- Needed: 600 a year, two for each X-ray stand.
- Purpose: keeps a belt pinion from creeping along its shaft. One sits on each side, between the pinion's hub and a ball bearing, and turns with them.
- Shaft: 40 mm in diameter, smooth.
- Measured from the pinion's middle, the hub ends at 62 mm and the bearing begins at 173 mm.
- Hub: 58 mm across. The bearing's inner ring is 49.2 mm across; the seal and outer ring beyond it must not be touched.
- Between 143 and 173 mm the shaft passes a fixed port of 48 mm.
- Load: small end thrust from the belts, no torque.

The part only fills a gap, so it is a plain length of aluminium tube with two saw cuts.

The outside is 45 mm. Centred, that clears the fixed 48 mm port by 1.5 mm all round, and by 1 mm at the tightest spot when the sleeve sits 0.5 mm off centre on the shaft, as its bore allows. It also lands well within the bearing's 49.2 mm inner ring, so it cannot rub on the seal. A 2 mm wall gives a bore of 41 mm, which slips over the shaft by hand. The ring of metal that is left, 45 over 41 mm, is ample for belt thrust.

The gap is 173 − 62 = 111 mm. At 110.6 mm the sleeve leaves 0.4 mm, so a cut that is a few tenths off does not force the bearings apart, and the pinion can still wander by only that much on each side.

The model, in build123d:

```python
"""Shaft sleeve. Its axis is z; z = 0 is the end at the pinion's hub, 62 mm from the pinion's middle."""

from build123d import *

ROLLER_REACH = 29
GROOVE_DEPTH = 26
C_HALF = 170
C_FLOOR = C_HALF - GROOVE_DEPTH
SLEEVE_HALF = C_FLOOR + ROLLER_REACH
UP = (0, 0, 1)


def disc(d, u=0, v=0):
    return Face(Wire.make_circle(d / 2, Plane((u, v, 0))))


def plan(sketch, z0, z1, mode=Mode.ADD):
    """A sketch in x and y, extruded from z0 to z1."""
    extrude(Plane.XY.offset(z0) * sketch, amount=z1 - z0, dir=UP, mode=mode)


ROLL_HUB = 62


def make_tube_piece(d, wall, z0, z1):
    """A plain tube of outside diameter d, from z0 to z1."""
    with BuildPart() as tube:
        plan(disc(d) - disc(d - 2 * wall), z0, z1)
    return tube.part


SHAFT_SLEEVE = (45, 2, 0, SLEEVE_HALF - ROLL_HUB - 0.4)  # it touches only the bearing's inner ring

result = make_tube_piece(*SHAFT_SLEEVE)
```
